A fingertip pushes this slider to draw a blade under a glass fibre. Datum: blade axis, on the face that the blade's bracket lies against; x forward, y outward, z up.

- Ball slide: face at y = -6, M2 threads at x = -13 and 12, z = -3.55.
- Tunnel: z = -15 to 2.4, open to y = 18.
- Bracket: x = -10 to 21, down to z = -10.5, tilting 1.54° each way. Disc 22 mm across; screw head ends at y = 9.7.
- Bracket's fixings: 3 mm pressed dowel (-7.4, -2.4), M2 screws (16.6, -1.7) and (13, -7.5), turning 5 mm journal, 3 mm deep (18.2, -6.9).
- Fixed 3 mm stop pin at z = -11.4, reaching y = -2.2; at x = 1 with the slider latched. Travel: 15 mm forward, 0.5 mm back.
- Behind the slider, a 3.2 mm return spring on a guide with a 3.9 mm head, and a 4 mm rubber buffer. The spring must be held back during fitting.
- Shove: 50 N on the front end. 4,000 a year.

Everything that sets the blade refers to one face, so I mill the slider from a solid block of aluminium 6061, then tumble and anodise it with the fits masked.

A 6 mm wall lies between slide and bracket. In front of it an 11 mm deep pocket, open above, covers the screw head and leaves 1 mm under the disc. The slide's screws are counterbored until their heads lie 0.4 mm below the bracket's face.

The stop pin runs in a track 4.2 mm wide and deep in the back, from x = -19.5 to 16. With the 4 mm buffer at its rear end, the pin stops the slider after 15 mm. The spring and its guide lie in the same track, and a wire through a 1.5 mm hole holds them back during fitting.

The 2 mm front wall, taken as an 11 mm cantilever pushed at its free edge, sees 550 / 10.2 = 54 MPa at 50 N. The dowel's hole is 0.03 mm under size for the press, and the journal's bore is reamed.

CAD program (FreeCAD, mm):

```python
"""Carriage."""

import FreeCAD as App
import Part
from FreeCAD import Vector

PRESS = 0.03  # a seat is so much smaller than the dowel that is pressed into it
CUT_Y = 44
FIBRE_Z = 32.5
SCORE = 0.05  # crown of the blade above the pads that the fibre lies on
SLIDE_PITCH = 25
SLIDE_BAR_X = 21
SLIDE_Z = 18
BLADE_X = 21.5
BLADE_D = 22
BLADE_T = 2
CARRIAGE_REAR, CARRIAGE_FRONT, CARRIAGE_LOW, CARRIAGE_TOP, CARRIAGE_W, CARRIAGE_WALL = -21, 23.5, -14.5, 0.8, 17, 6
POCKET_REAR, POCKET_FRONT, POCKET_LOW, POCKET_R = -13, 21.5, -12, 3
HUB_T = 4
LOCK_SCREWS = [(16.6, -1.7), (13, -7.5)]
PIVOT = (-7.4, -2.4)
PIVOT_D = 3
ECCENTRIC = (18.2, -6.9)
JOURNAL_D = 5
JOURNAL_L = 3
TRACK_REAR, TRACK_FRONT, TRACK_Z, TRACK_W, TRACK_R = -19.5, 16, -11.4, 4.2, 0.75  # for the return spring
COCKING_HOLE, COCKING_D = (-8, -11), 1.5  # a wire through it holds the spring guide back while the carriage is fitted
BLADE = Vector(BLADE_X, CUT_Y - BLADE_T / 2 - HUB_T, FIBRE_Z + SCORE - BLADE_D / 2)
SIDES = (-1, 1)
CARRIAGE_SCREWS = [(SLIDE_BAR_X + s * SLIDE_PITCH / 2 - BLADE_X, SLIDE_Z - BLADE.z) for s in SIDES]
CARRIAGE_SCREW_Y = -2.4  # under the heads


def span(x0, x1, y0, y1, z0, z1):
    """Block between its limits."""
    return Part.makeBox(x1 - x0, y1 - y0, z1 - z0, Vector(x0, y0, z0))


def rounded(block, r):
    """Block with its edges along y filleted."""
    edges = [e for e in block.Edges if abs(e.tangentAt(e.FirstParameter).y) > 0.99]
    return block.makeFillet(r, edges)


def bores(places, d, y, depth):
    """Cylinders at places in x and z, from y toward the ball slide."""
    return [Part.makeCylinder(d / 2, depth, Vector(x, y, z), Vector(0, -1, 0)) for x, z in places]


face = CARRIAGE_W - CARRIAGE_WALL

# room for the blade and its bracket
pocket = rounded(
    span(POCKET_REAR, POCKET_FRONT, 0, face, POCKET_LOW, CARRIAGE_TOP + POCKET_R + 1), POCKET_R
)

# the stop pin and the return spring lie in this track
track = rounded(
    span(
        TRACK_REAR, TRACK_FRONT,
        -CARRIAGE_WALL, -CARRIAGE_WALL + TRACK_W,
        TRACK_Z - TRACK_W / 2, TRACK_Z + TRACK_W / 2,
    ),
    TRACK_R,
)

carriage = (
    span(CARRIAGE_REAR, CARRIAGE_FRONT, -CARRIAGE_WALL, face, CARRIAGE_LOW, CARRIAGE_TOP)
    .cut(pocket)
    .cut(track)
)

holes = bores(CARRIAGE_SCREWS, 4.2, face, face - CARRIAGE_SCREW_Y)
holes += bores(CARRIAGE_SCREWS, 2.2, face, CARRIAGE_W)

for d, places in (2, LOCK_SCREWS), (PIVOT_D - PRESS, [PIVOT]), (COCKING_D, [COCKING_HOLE]):
    holes += bores(places, d, 0, CARRIAGE_WALL)

# reamed, over its pilot hole
for d, depth in (JOURNAL_D, JOURNAL_L), (JOURNAL_D - 0.2, JOURNAL_L + 0.6):
    holes += bores([ECCENTRIC], d, 0, depth)

for hole in holes:
    carriage = carriage.cut(hole)

result = carriage.removeSplitter()
Part.show(result)
```
